The last bending link of a robot's wrist swings ±135° in a fork and carries the tool's reducer. Sizes in mm from the wrist centre; 400 a year.

- Fork: 97 wide, open toward the tool, above and below. Its rear wall is a wedge, with its edge 68.5 behind the centre and its flanks at 45°; beside the cheeks it is clear to a radius of 57.
- Drive side: gearhead output, pilot 56, face at 25. Eight places on a 34 circle: six M6 threads, two 6 mm pins. The screws are class 12.9, and their heads bear on a steel ring, 44 across, 20 in the bore and 2 thick. Its fixed 80 nose takes a 95 × 8 shaft seal.
- Other side: ball bearing 68 × 12 from 26.5, its ring tight to 75 °C, then a 68 × 7 seal.
- Front: reducer, pilot 70, face at 89, eight M4 on an 83 circle. Behind it, a bearing cartridge, pilot 48, flange 66 seated at 57.5, four M4 on a 57 circle.
- Bevel gears at the centre need a greased room, 60 across.
- Peak 170 Nm from the gearhead. Light; IP54.

Crossing bores in a light, tight body suit one A356 casting, poured in sand round cores. Every seat is then bored.

The cross barrel is 110 across and 93 wide, which leaves 2 mm to the fork all round. The nose is 92 across and ends at 89, with 11 mm of wall round the 70 pilot for the M4 threads.

A 6 mm web, from 19 to 25, separates the gearhead's seat from the gear room. At the front, just outside the screws' ring, the 46 bore for the cartridge cuts into it and leaves 2 mm at the thinnest. That patch takes a sixth of the way round; the rest carries the 170 Nm at about 8 MPa of shear. Six M6 screws of class 12.9 clamp through the web and hold by friction: 6 × 15.2 kN × 0.15 × 17 mm = 232 Nm, above the 170 Nm peak. Bare heads would press on the aluminium with 15,200 / 44 = 345 MPa, so the steel ring under them must not be left out. Two reamed holes take the pins.

The bearing's bore is 67.96, a 0.04 press. Aluminium outgrows the steel ring by 68 × 10⁻⁵ × 59 = 0.04 mm at 79 °C, so with a ring of full size the fit outlasts the 75 °C asked. A ring at the bottom of its 0.013 tolerance has a press of only 0.027, which is gone at 60 °C. From there the retaining compound holds it, so no ring goes in without. Two M8 ports, behind and below, let grease in and out.

The part in build123d (millimetres):

```python
"""Tilt housing."""

import math
from functools import cache
from typing import NamedTuple
from build123d import *

CUT = Mode.SUBTRACT
PITCH = {3: 0.5, 4: 0.7, 5: 0.8, 6: 1, 8: 1.25, 10: 1.5, 12: 1.75, 14: 2, 16: 2, 32: 1.5}
HEAD = {3: 5.5, 4: 7, 5: 8.5, 6: 10, 8: 13, 10: 16, 12: 18, 14: 21, 16: 24}  # ISO 4762
HEX_KEY = {3: 2.5, 4: 3, 5: 4, 6: 5, 8: 6, 10: 8, 12: 10, 14: 12, 16: 14}
CLEARANCE = {3: 3.4, 4: 4.5, 5: 5.5, 6: 6.6, 8: 9, 10: 11, 12: 13.5, 14: 15.5, 16: 17.5}  # ISO 273
COUNTERBORE = {3: 6.5, 4: 8, 5: 10, 6: 11, 8: 14.5, 10: 18, 12: 22}
SLIP = 0.04  # comes off a shaft or pilot that slides into its bore
ALUMINIUM_PRESS = 0.04
RING_SLIP = 0.01
GAUGE_PIN = 4
LEAD_IN = 0.5
CENTRE = [(0, 0)]


def polar(radius, angle, about=(0, 0)):
    return about[0] + radius * math.cos(math.radians(angle)), about[1] + radius * math.sin(math.radians(angle))


def ring(diameter, count, first=0):
    return [polar(diameter / 2, first + 360 * k / count) for k in range(count)]


def sign(value):
    return 1 if value > 0 else -1


class Holes(NamedTuple):
    """Like holes along the normal of a plane. Kinds: through, blind, flat, ream, tap, tap through, bore, seat."""
    kind: str
    d: float
    mouth: float
    end: float
    on: Plane = Plane.XY
    at: list = CENTRE

    @property
    def way(self):
        return sign(self.end - self.mouth)

    @property
    def pilot(self):
        """The drill that goes before a tap or reamer, and where it ends."""
        if self.kind == "ream":
            return self.d - 0.2, self.end + 0.6 * self.way
        return round(self.d - PITCH[self.d], 1), self.end + 3 * PITCH[self.d] * self.way


def gauge_hole(top, point, on=Plane.XY):
    return Holes("ream", GAUGE_PIN, top + LEAD_IN, top - GAUGE_PIN, on, [point])


class Fixing(NamedTuple):
    """A set of cap screws: the two pieces meet at face, and the heads bear at seat."""
    size: int
    length: int
    face: float
    seat: float
    at: list = CENTRE

    def tapped(self, on=Plane.XY, through=None):
        if through is not None:
            return [Holes("tap through", self.size, self.face, through, on, self.at)]
        end = self.seat + sign(self.face - self.seat) * (self.length + math.ceil(2 * PITCH[self.size]))
        return [Holes("tap", self.size, self.face, end, on, self.at)]

    def cleared(self, on=Plane.XY, sunk_from=None):
        sunk = [] if sunk_from is None else [Holes("flat", COUNTERBORE[self.size], sunk_from, self.seat, on, self.at)]
        return [*sunk, Holes("through", CLEARANCE[self.size], self.seat, self.face, on, self.at)]

    def screws(self, *places):
        upright = Rot(0 if self.seat > self.face else 180, 0, 0)
        return [place * Pos(x, y, self.seat) * upright * make_screw(self.size, self.length) for place in places for x, y in self.at]


class Round(NamedTuple):
    """A round piece that begins at start. Each step is a diameter and the place where it ends; flare widens the bore's last mouth."""
    start: float
    outside: list
    inside: list = []
    edge: float = LEAD_IN
    flare: float = 0

    @property
    def end(self):
        return self.outside[-1][1]

    @property
    def eased(self):
        """A unit's case as it is ground, to slide into seats of its nominal sizes."""
        return self._replace(outside=[(d - SLIP, z) for d, z in self.outside])

    def contour(self, inner=False):
        """(radius, z) along one side from start to end, with the outside corners chamfered."""
        steps, out = (self.inside or [(0, self.end)], -1) if inner else (self.outside, 1)
        points, z0 = [], self.start
        for k, (d, z1) in enumerate(steps):
            rise = [out * (d - steps[n][0]) / 2 if 0 <= n < len(steps) else d for n in (k - 1, k + 1)]
            first, last = (self.edge if d > 6 and step > 1.5 * self.edge else 0 for step in rise)
            points += [(d / 2 - out * first, z0), (d / 2, z0 + first), (d / 2, z1 - last), (d / 2 - out * last, z1)]
            z0 = z1
        if inner and self.flare:
            points[-2:] = [(d / 2, z0 - 3 * self.flare), (d / 2 + self.flare, z0)]
        return list(dict.fromkeys(points))


NEAR = Plane.XZ
FAR = Plane((0, 0, 0), (1, 0, 0), (0, 1, 0))
AHEAD = Plane((0, 0, 0), (0, -1, 0), (-1, 0, 0))
BEHIND = Plane.YZ
J5_BEARING = (45, 68, 12)
BEVEL_BEARING = (15, 32, 9)
J5_SEAL = (80, 95, 8)
IDLE_SEAL = (48, 68, 7)
J5_JOURNAL, J5_BORE = J5_BEARING[0] - RING_SLIP, J5_BEARING[1] - ALUMINIUM_PRESS
BEVEL_BORE = BEVEL_BEARING[1] + RING_SLIP
RING_GROOVE = (2.8, 1.6)


def sealed_pilot(bore, ring_at, end, play=SLIP):
    """The steps of a pilot with the groove for an O-ring."""
    wide, deep = RING_GROOVE
    return [(bore - play, ring_at - wide / 2), (bore - 2 * deep, ring_at + wide / 2), (bore - play, end)]


GREASE_PLUG = 8
SMALL_DOWEL = (6, 12)
WRIST_SEAT = 57.5
WRIST_RING_AT = 52.5
J5_PILOT_BEARING = (10, 22, 6)
J5_INPUT_SEAL = (17, 23, 3)
J5_PILOT_BEARING_AT = 31
J5_OUTPUT_D, J5_ROLLERS_D, J5_ROLLERS = 56, 70, (30, 34.5)  # the gearhead's output and its crossed rollers, which are not drawn here
J5_CUP = (37, 59)
J5_FLANGE_FACE = 63
J5_CASE = Round(28.5, [*sealed_pilot(J5_SEAL[0], WRIST_RING_AT, WRIST_SEAT), (99, J5_FLANGE_FACE), (76, 65)],
                [(J5_OUTPUT_D + 0.2, J5_ROLLERS[0]), (J5_ROLLERS_D, J5_ROLLERS[1]), (J5_OUTPUT_D + 0.2, 35.8), (64.2, 60), (J5_INPUT_SEAL[1], 65)])
J5_FLEXSPLINE = Round(25, [(J5_OUTPUT_D, J5_ROLLERS[0]), (J5_ROLLERS_D, J5_ROLLERS[1]), (J5_OUTPUT_D, J5_CUP[0] - 1), (63, J5_CUP[1])],
                      [(0, J5_PILOT_BEARING_AT - 1), (J5_PILOT_BEARING[1], J5_CUP[0]), (61.2, J5_CUP[1])], 0.3)
TILT_WEB, TILT_RING, TILT_PLACES = 19, (20, 44, 2), ring(34, 8, -112.5)
TILT_SCREWS, TILT_DOWELS_AT = Fixing(6, 16, J5_FLEXSPLINE.start, TILT_WEB - TILT_RING[2], TILT_PLACES[:6]), TILT_PLACES[6:]
BEVEL_BEARINGS_AT = (24, 45.5)
BEARING_SPACER = Round(BEVEL_BEARINGS_AT[0] + BEVEL_BEARING[2], [(19, BEVEL_BEARINGS_AT[1])], [(15.2, BEVEL_BEARINGS_AT[1])], 0.3)
SHIM_THICK, CARTRIDGE_PILOT, CARTRIDGE_FLANGE, J5_BEARING_AT, J5_FLOAT = 0.5, IDLE_SEAL[0], 66, 26.5, 1
CARTRIDGE = Round(BEVEL_BEARINGS_AT[0], [(J5_JOURNAL, J5_BEARING_AT + J5_BEARING[2] + J5_FLOAT),
                                         *sealed_pilot(CARTRIDGE_PILOT, WRIST_RING_AT, WRIST_SEAT + SHIM_THICK, RING_SLIP), (CARTRIDGE_FLANGE, 63)],
                  [(BEVEL_BORE, BEARING_SPACER.start), (28, BEARING_SPACER.end), (BEVEL_BORE, 63)], 0.3)
CARTRIDGE_SCREWS = Fixing(4, 14, WRIST_SEAT, CARTRIDGE.end, ring(57, 4, 45))
NOSE_END = 89
NOSE_D = 92
J6_CASE = Round(68, [(70, NOSE_END), (94, 100), (72, 110)], [(51.4, 95.5), (60.2, 110)])
J6_CASE_SCREWS = Fixing(4, 14, NOSE_END, 95, ring(83, 8, 22.5))
GAUGE_SPAN = 20
J5_ZERO = 58
J6_ZERO = 118
TILT_R, TILT_HALF = 55, 46.5
NOSE = [(53, 10), (47, 48), (NOSE_D / 2, 62), (NOSE_D / 2, NOSE_END)]
MITRE_ROOM, MITRE_PORTS = 60, (BEHIND, Plane.XY.rotated((180, 0, 0)))  # grease goes in behind and out below
TILT_HOLES = [
    Holes("seat", J5_SEAL[1], TILT_HALF, TILT_HALF - J5_SEAL[2], FAR), Holes("bore", J5_SEAL[0] + 4, TILT_HALF - J5_SEAL[2], J5_CASE.start - 1, FAR),
    Holes("seat", J5_OUTPUT_D, J5_CASE.start - 1, J5_FLEXSPLINE.start, FAR),
    Holes("through", CLEARANCE[TILT_SCREWS.size], TILT_SCREWS.face, TILT_WEB, FAR, TILT_SCREWS.at),
    Holes("ream", SMALL_DOWEL[0], TILT_SCREWS.face, TILT_WEB - 1, FAR, TILT_DOWELS_AT),
    Holes("seat", J5_BORE, TILT_HALF, J5_BEARING_AT, NEAR), Holes("bore", MITRE_ROOM, J5_BEARING_AT, -TILT_WEB, NEAR),
    Holes("seat", J6_CASE.outside[0][0], NOSE_END, WRIST_SEAT, AHEAD), Holes("seat", CARTRIDGE_PILOT, WRIST_SEAT, 37, AHEAD),
    Holes("bore", J5_BEARING[0] + 1, 37, CARTRIDGE.start - 1, AHEAD),
    *J6_CASE_SCREWS.tapped(AHEAD), *CARTRIDGE_SCREWS.tapped(AHEAD)]
TILT_CROSS_HOLES = [gauge_hole(TILT_R, (0, GAUGE_SPAN - J5_ZERO)), gauge_hole(NOSE_D / 2, (2 * GAUGE_SPAN - J6_ZERO, 0)),
                    *[Holes("tap through", GREASE_PLUG, TILT_R + LEAD_IN, MITRE_ROOM / 2 - 1, on) for on in MITRE_PORTS]]


def polygon(points, radius=0):
    with BuildSketch() as shape:
        area = sum(a[0] * b[1] - b[0] * a[1] for a, b in zip(points, [*points[1:], points[0]]))
        Polygon(*points[::sign(area)], align=None)
        if radius:
            fillet(shape.vertices(), radius)
    return shape.sketch


def oblong(x0, x1, y0, y1, radius=0):
    return polygon([(x0, y0), (x1, y0), (x1, y1), (x0, y1)], radius)


def centred(wide, high, radius=0, at=(0, 0)):
    return oblong(at[0] - wide / 2, at[0] + wide / 2, at[1] - high / 2, at[1] + high / 2, radius)


def circles(d, at=CENTRE):
    with BuildSketch() as shape:
        with Locations(*at):
            Circle(d / 2)
    return shape.sketch


def prism(sketch, start, end, on=Plane.XY, mode=Mode.ADD, taper=0):
    way = on.z_dir * sign(end - start)
    faces = [face if face.normal_at().dot(way) > 0 else -face for face in (on.offset(start) * sketch).faces()]
    extrude(faces, abs(end - start), taper=taper, mode=mode)


def sideways(sketch, y0, y1, mode=Mode.ADD, taper=0):
    """Extrudes a side view, drawn in x and z, from y0 to y1."""
    prism(sketch, -y0, -y1, NEAR, mode, taper)


def turned(section, on=Plane.XY, mode=Mode.ADD):
    """Revolves a half section, drawn in radius and z: a Round, a list of corners or a sketch."""
    if isinstance(section, Round):
        section = section.contour() + section.contour(inner=True)[::-1]
    if isinstance(section, list):
        section = polygon(section)
    revolve((Plane(on.origin, on.x_dir, -on.y_dir) * section).faces(), Axis(on.origin, on.z_dir), mode=mode)


def drilled(holes):
    for hole in holes:
        r, way = hole.d / 2, hole.way
        wall = [(r, hole.mouth), (r, hole.end)]
        if hole.kind == "seat":
            wall[:1] = [(r + LEAD_IN, hole.mouth), (r, hole.mouth + LEAD_IN * way)]
        if hole.kind in ("tap", "ream"):
            pilot, bottom = hole.pilot
            wall += [(pilot / 2, hole.end), (pilot / 2, bottom)]
        with BuildPart() as tool:
            turned([(0, hole.mouth), *wall, (0, wall[-1][1])])
        add([hole.on.location * Pos(x, y) * tool.part for x, y in hole.at], mode=CUT)


@cache
def tilt_casting():
    with BuildPart() as housing:
        turned([(0, NOSE[0][1]), *NOSE, (0, NOSE_END)], AHEAD)
        sideways(centred(4 * TILT_R, 4 * TILT_R), -TILT_HALF, TILT_HALF, Mode.INTERSECT)
        sideways(circles(2 * TILT_R), -TILT_HALF, TILT_HALF)
    return housing.part


@cache
def make_screw(size, length):
    with BuildPart() as screw:
        tip, r, head = min(0.12 * size, 0.6), size / 2, HEAD[size] / 2
        turned([(0, -length), (r - tip, -length), (r, tip - length), (r, 0), (head, 0), (head, 0.9 * size), (head - 0.09 * size, size), (0, size)])
        with BuildSketch(Plane.XY.offset(size)):
            RegularPolygon(HEX_KEY[size] / 2, 6, major_radius=False)
        extrude(amount=-0.55 * size, mode=CUT)
    return screw.part


with BuildPart() as housing:
    add(tilt_casting())
    drilled(TILT_HOLES + TILT_CROSS_HOLES)

result = housing.part
```
